- The operator holds this part to wind a pillar drill's table up or down. It must spin freely, so that it does not rub in the hand over as many as 133 turns.
- Datum: the outer face of the M6 nut that locks its pin to the crank.
- Pin: zinc-plated steel, 7.8 mm across, narrower for the first 4 mm. It ends in a round head, 10 mm across and 3.5 mm high, whose underside is 54.5 mm from the datum.
- The pin's head must not touch the palm.
- Fitting: slid on over the pin's threaded end before the pin goes into the crank.
- Load: about 11 N in normal use, 120 N if the lift jams.
- Oil, grease and metal chips.
- 5,000 a year.

PP slides well on steel and stands up to oil, so the grip can run directly on its pin without a bush. Moulding gives the finished shape, bore included, in one shot.

It is 61 mm long and thickens from 13 mm at the crank to 16 mm near the outer end. The mould parts at that widest ring, 52 mm along, so the outside tapers away from it both ways and leaves the mould without slides.

A core pin forms the bore, which widens from 8 to 9 mm so that the core draws out. The tight end, next to the crank, has about 0.3 mm of play on the pin.

At the outer end is a recess 10.6 mm across. Its floor is 54 mm along, which gives 0.5 mm of end play between nut and head. The head's face is 58 mm from the nut, so a grip of only 58 mm would be flush with it when the hand pushes the grip in against the nut, and the palm would touch the head. The grip therefore reaches 3 mm further, so that the head always lies at least 3 mm deep. The walls are mostly 2.5 to 3.5 mm, thin enough to cool evenly.

CAD program (build123d, mm):

```python
"""Grip."""

from build123d import *

GRIP_D = 16
GRIP_L = 61
GRIP_WIDEST = 52
GRIP_PIN_D = 8
GRIP_HEAD_D = 10
GRIP_HEAD_H = 3.5
GRIP_SINK = 3  # the pin's head lies at least this deep in the grip's end, clear of the palm


def outline(points, plane=Plane.XZ):
    """A closed outline through (u, v) or (u, v, corner radius); on XZ it is a half section to revolve."""
    with BuildSketch() as sketch:
        Polygon(*[p[:2] for p in points], align=None)
        for u, v, radius in (p for p in points if len(p) == 3):
            fillet(sketch.vertices().sort_by_distance((u, v, 0))[0], radius)
    face = sketch.face()
    return plane * (face if face.normal_at().Z > 0 else -face)


seat, room = GRIP_L - GRIP_SINK - GRIP_HEAD_H - 0.5, GRIP_HEAD_D / 2 + 0.3
with BuildPart() as grip:
    revolve(outline([(GRIP_PIN_D / 2, 0), (6.5, 0, 1), (GRIP_D / 2, GRIP_WIDEST), (GRIP_D / 2 - 0.4, GRIP_L, 1.5), (room + 0.1, GRIP_L), (room, seat),
                     (GRIP_PIN_D / 2 + 0.5, seat)]))

result = grip.part
```
